A toy robot's left foot is two shells, joined in an upright plane through the ankle's axis. This is the half toward the other foot. Datums: floor, ankle axis, joint plane.
- Ankle: 15.6 mm neck from 22.45 to 25.05 mm up, over an 18 mm flange; a 2 mm key points inward, 7° off square.
- Hip bearers, 2 mm wide, rest at 24.9 up, 10 to 13 mm ahead and behind in the hip's own line, which runs 7° off the joint plane: the front one over this half, the rear one over the outer half.
- Gear case, turned with the hip: 9.8 mm inward, 13 ahead (16.8 at a screw boss, 13 up) to 11 behind, down to 1.5 up.
- Rollers, 7 × 4 mm, on 1.5 × 8 mm pins: toe 28.5 ahead, 6 outward, 3.5 up; heel 14.3 behind, on the plane, 3.7 up.
- Outer half: 4.2 mm spigots, 1 mm high, with pilots for 2 × 6 mm screws, at 22 ahead, 17 up and 15.4 behind, 13.6 up.
- Carries 1.6 N; survives 850 mm falls. 400,000 a year.

The foot is closed round the ankle, so its top wall does the holding: about 2.5 mm thick at the joint, it lies in the ankle's 2.6 mm groove. A notch for the key sets the foot's 7° turn. Because of that turn the front hip bearer rests wholly on this half's front pad, and the rear one wholly on the outer half's rear pad; between them the foot cannot rock. This half's own rear pad is level too, but carries nothing.

Both screws enter from this side, where the other foot hides them. Each well has a 1.2 mm seat for the head and a recess that takes the outer half's spigot, which lines up the two shells.

The toe roller lies wholly beyond the joint. A boss therefore reaches 3.8 mm across the plane to carry the inner end of its pin, 0.2 mm from the roller. The heel roller straddles the plane and has a boss on this side.

ABS, injection moulded with walls of about 1.5 mm, is tough enough for falls and needs no paint. The sole is open under the gear case, which ends level with it, 1.5 mm above the floor.

The model, in CadQuery:

```python
"""Left foot inner."""

import math
import cadquery as cq

WALL = 1.5
DRAFT = 1.0
PLAY = 0.1
SIDES = (1, -1)
CLEAR_D = 2.2
BOSS_D = 4.2
WELL_D = 4.2
TUBE_D = 6.3
SEAT = 1.2
SPIGOT = 1.0
CORE_DRAFT = 0.6
LEAD_IN = 0.3
ANKLE_D = 15.6
ANKLE_FLANGE_D = 18
ANKLE_Z = (21.2, 22.45, 25.05)
KEY = 2
BEARER_Y, BEARER_Z = (10, 13), 24.9  # before and behind the ankle the hip bears on the foot, so that the foot cannot rock
PIN_D = 1.5
TOE_OUT = 7
FOOT = [(-37.6, 5, 8.5, 3), (-37.2, 3, 12, 8), (-33, 1.5, 18.5, 13.5), (-22, 1.5, 23.6, 15.6), (-10, 1.5, 24.6, 15.6),
        (5, 1.5, 24.6, 15.6), (14, 1.5, 24, 14), (18.8, 3, 19, 9), (19.2, 8, 14, 3)]
FOOT_FULL = (3.0, 2.8, 2.8)
INSTEP, INSTEP_Z, INSTEP_HIGH = 9.5, 5, 0.35
TOE_PLATE, TOE_LIP = [(4.8, 12.3, 1), (6, 6.5, 0.5)], [(6, 4.3, 1), (7.5, 1.6, 0.3)]
FOOT_SCREWS = [(-22, 17), (15.4, 13.6)]
ROLLER_D = 7
ROLLER_WIDE = 4
ROLLER_PIN = 8
HEEL_LIFT = 0.2
ROLLERS = [(6, -28.5, ROLLER_D / 2), (0, 14.3, ROLLER_D / 2 + HEEL_LIFT)]  # toe and heel; the heel's runs just clear of the floor
ROLLER_ROOM = ROLLER_WIDE / 2 + 2 * PLAY


def at_x(x):
    """The plane at x, seen from the robot's left: its points are (y, z), and it is extruded toward +x."""
    return cq.Workplane("YZ", origin=(x, 0, 0))


def cones(plane, spots, d, length, draft=CORE_DRAFT):
    """Round bosses or holes, d across at the plane, that widen by the draft."""
    grown = d + 2 * abs(length) * math.tan(math.radians(draft))
    start, way = cq.Vector(0, 0, 0), cq.Vector(0, 0, math.copysign(1, length))
    if draft:
        solid = cq.Solid.makeCone(d / 2, grown / 2, abs(length), start, way)
    else:
        solid = cq.Solid.makeCylinder(d / 2, abs(length), start, way)
    return plane.pushPoints(spots).eachpoint(solid, useLocalCoordinates=True)


def evenly(points, count):
    """So many steps of one length along a line of points."""
    run = [0]
    for a, b in zip(points, points[1:]):
        run.append(run[-1] + math.dist(a, b))
    between, i = [], 0
    for k in range(1, count):
        s = run[-1] * k / count
        while run[i + 1] <= s:
            i += 1
        t = (s - run[i]) / (run[i + 1] - run[i])
        between.append(tuple(u + (v - u) * t for u, v in zip(points[i], points[i + 1])))
    return [points[0], *between, points[-1]]


def smooth(rows, count=24):
    """Rounds the corners of a table of rows."""
    for _ in range(5):
        cuts = [tuple(u + (v - u) * t for u, v in zip(a, b)) for a, b in zip(rows, rows[1:]) for t in (0.25, 0.75)]
        rows = [rows[0], *cuts[1:-1], rows[-1]]
    return evenly(rows, count)


def inset(rows, wall):
    """The rows of a body that lies one wall inside."""
    size = [(hi - lo) / 4 + deep / 2 for _, lo, hi, deep in rows]
    first, last, moved = rows[0][0], rows[-1][0], []
    for k, (y, lo, hi, deep) in enumerate(rows):
        a, b = max(k - 1, 0), min(k + 1, len(rows) - 1)
        step = wall * (1 + math.cos(math.atan2(size[b] - size[a], rows[b][0] - rows[a][0]))) / 2
        moved.append((y + wall * (first + last - 2 * y) / (last - first), lo + step, hi - step, deep - step))
    return moved


def section(row, full, crest, lean, past):
    """Half an outline across a loft: from the parting over its crest and back, leaning in by the draft."""
    y, lo, hi, deep = row
    top, slope, fine = lo + (hi - lo) * crest, math.tan(math.radians(DRAFT)), []
    for k in range(201):
        across, rise = math.cos(k * math.pi / 200), math.sin(k * math.pi / 200) if 0 < k < 200 else 0
        high = (deep + past) * rise ** (2 / full[2]) - past
        half, power = (hi - top, full[1]) if across > 0 else (top - lo, full[0])
        fine.append((-high, y - lean * slope * high, top + (half - slope * high) * math.copysign(abs(across) ** (2 / power), across)))
    points = evenly(fine, 16)
    ways = [cq.Vector(-way, -lean * slope * way, -slope).normalized() * math.dist(*points[:2]) for way in SIDES]
    points = [cq.Vector(*p) for p in points]
    return cq.Wire.assembleEdges([
        cq.Edge.makeSpline(points, tangents=ways, parameters=list(range(17)), scale=False),
        cq.Edge.makeLine(points[-1], points[0]),
    ])


def foot_body(wall=0.0):
    """A smooth solid on one side of a parting, through rows (place, low, high, depth). With a wall it is the room inside, and reaches past the parting."""
    rows = smooth(FOOT, 28)
    rows = inset(rows, wall) if wall else rows
    first, last = rows[0][0], rows[-1][0]
    sections = [section(r, FOOT_FULL, 0.47, (2 * r[0] - first - last) / (last - first), max(wall / 2, 0)) for r in rows]
    return cq.Workplane(obj=cq.Solid.makeLoft(sections))


def raised_panel(corners, high, y):
    """A raised part of the foot's skin, before y, within upper and lower corners (x, z, radius)."""
    (x1, z1, upper), (x2, z2, lower) = corners
    prism = (
        cq.Workplane("XZ", origin=(0, y, 0))
        .polyline([(x1, z1), (x2, z2), (-x2, z2), (-x1, z1)]).close()
        .extrude(y + 42)
    )
    if upper:
        prism = prism.edges("|Y").edges(">Z").fillet(upper)
    prism = prism.edges("|Y").edges("<Z").fillet(lower)
    return foot_body(-high).intersect(prism)


toe, heel = ROLLERS

# the room inside, less what stands in it
room = (
    foot_body(WALL)
    .cut(
        cq.Workplane("XY")
        .box(40, ANKLE_FLANGE_D + 2, 6, centered=(True, True, False))
        .rotate((0, 0, 0), (0, 1, 0), -DRAFT)
        .translate((0, 0, ANKLE_Z[1] - PLAY / 2))
    )
    .cut(cones(at_x(1), FOOT_SCREWS, TUBE_D, -18))
    .cut(cones(at_x(0), [at[1:] for at in ROLLERS], 4, -16))
)

# half a foot, with the raised instep, the toe plate and the lip under it
part = (
    foot_body()
    .union(raised_panel([(INSTEP, 30, 0), (INSTEP, INSTEP_Z, 4)], INSTEP_HIGH, 25))
    .union(raised_panel(TOE_PLATE, 2 * INSTEP_HIGH, -30))
    .union(raised_panel(TOE_LIP, 2 * INSTEP_HIGH, -31.5))
    .cut(room)
)

# level seats for the hip's bearers
part = part.union(
    cq.Workplane("XY", origin=(0, 0, BEARER_Z))
    .pushPoints([(-1.5, way * sum(BEARER_Y) / 2) for way in SIDES])
    .rect(3, BEARER_Y[1] - BEARER_Y[0])
    .extrude(-1.2)
)
part = part.union(cones(at_x(-1), [heel[1:]], 3.8, -4.4, -DRAFT))
part = part.union(cones(at_x(0), [toe[1:]], 3.9, toe[0] - ROLLER_ROOM, -DRAFT))  # the toe roller lies outside the seam

# the ankle's throat, with its two keys, and the room for its flange
reach = ANKLE_FLANGE_D / 2 - 0.3 + PLAY
keys = (
    cq.Workplane("XY", origin=(0, 0, ANKLE_Z[0]))
    .polyline([(s * (KEY / 2 + PLAY + rise), t * (reach - 4 * rise)) for s, t, rise in
               ((1, 1, 0), (-1, 1, 0), (-1, 1, 0.8), (-1, -1, 0.8), (-1, -1, 0), (1, -1, 0), (1, -1, 0.8), (1, 1, 0.8))])
    .close()
    .extrude(6)
    .rotate((0, 0, 0), (0, 0, 1), 90 - TOE_OUT)
)
throat = cq.Workplane("XY", origin=(0, 0, ANKLE_Z[0])).circle(ANKLE_D / 2 + PLAY).extrude(6).union(keys)
flange = cq.Workplane("XY", origin=(0, 0, ANKLE_Z[1])).circle((ANKLE_FLANGE_D + 0.4) / 2).extrude(-2)
part = part.cut(throat).cut(flange)

# the opening for the wheel or the gear case's belly; its points are (z, y)
part = part.cut(
    cq.Workplane("ZY", origin=(1, 0, 0))
    .polyline([(0, -4.5), (0, 9.5), (7, 13), (7, -9.5)]).close()
    .extrude(11.3, taper=DRAFT)
)

# the heel's runs into the wheel's or the gear case's
part = part.cut(
    at_x(-ROLLER_ROOM)
    .center(heel[1] - 3, heel[2])
    .slot2D(6 + ROLLER_D + 0.8, ROLLER_D + 0.8)
    .extrude(3, taper=-DRAFT)
)

# holes for the rollers' pins, with a lead-in
for x, y, z in ROLLERS:
    plane = at_x(x - ROLLER_ROOM)
    part = part.cut(cones(plane, [(y, z)], PIN_D + 0.04, -(ROLLER_PIN / 2 + 0.05 - ROLLER_ROOM), 0))
    part = part.cut(cones(plane, [(y, z)], PIN_D + 0.04 + 2 * LEAD_IN, -(LEAD_IN + 0.2), -45))

# the screws' wells: the room for head and driver, the hole in the seat, and a pilot for the boss
part = (
    part
    .cut(cones(at_x(-(SPIGOT + SEAT)), FOOT_SCREWS, WELL_D, -30))
    .cut(cones(at_x(0), FOOT_SCREWS, CLEAR_D, -4, 0))
    .cut(cones(at_x(-SPIGOT), FOOT_SCREWS, BOSS_D + PLAY, 2, 3))
)

result = part
```
